Inside the iron drum of a robot's base, a loop of cables rolls to and fro as the robot turns ±165°. Where the drum's floor rises to its wall, the cables would rub on painted casting. This part gives them a smooth track.

- Datum: the drum's axis and the underside of its foot.
- Surface to cover: a cone from radius 174 mm at height 19 to radius 199.5 mm at height 37.
- The cone blends into floor and wall with 6 mm radii, which must stay bare.
- A cable box opens through the wall for up to 28° to each side of the rear. Leave the edges of that opening bare.
- Way in: the drum's mouth, 350 mm across, past a pedestal in the middle.
- Load: sliding cables only; some grease; 0 to 45 °C.
- 400 are needed each year.

Cables need a slippery, tough face, and the part must bend to get in: its outer edge lies on a 393 mm circle, but the mouth is 350 mm. An open strip of 1 mm PET does both. It is wound in round the pedestal and bonded with a 0.15 mm layer of elastic adhesive.

A cone unrolls flat, so the blank is a plain arc, cut by laser and rolled warm to its curve. No mould is needed for 400 a year.

The cone is 31.2 mm wide along its slope. I leave 2.5 mm bare at the floor and 3.5 mm at the wall, because the 6 mm blends reach 2.3 and 3.2 mm into it. That makes the strip about 25 mm wide. It covers 300° and stops 30° short of the rear on each side, just outside the box's opening.

CAD program (OpenSCAD, mm):

```openscad
// Cove liner.

$fn = 360;

DRUM_FOOT_R = 207;
DRUM_WALL = 7;
FLOOR_EDGE = 19;  // the floor falls to the drain
ROOM_COVE = [26, 18];
LINER = 1;  // thickness
LINER_BOND = 0.15;  // bond line

// Glide sheet on a cone of the base. Points are [radius, z]; the room lies left of the way from start to end.
start = [DRUM_FOOT_R - DRUM_WALL - ROOM_COVE[0], FLOOR_EDGE];
end = [DRUM_FOOT_R - DRUM_WALL - 0.5, FLOOR_EDGE + ROOM_COVE[1]];
margins = [2.5, 3.5];  // left bare at start and end
bearings = [-150, 150];

along = (end - start) / norm(end - start);
left = [-along[1], along[0]];

// [radius, z] of its two edges, so high above its bonded side.
function liner_edges(height) =
    let (lift = left * (LINER_BOND + height))
    [start + along * margins[0] + lift, end - along * margins[1] + lift];

module swept(section, from, to) {
    rotate([0, 0, from])
        rotate_extrude(angle = to - from)
            polygon(section);
}

inner = liner_edges(LINER);
swept(concat(liner_edges(0), [inner[1], inner[0]]), bearings[0], bearings[1]);
```
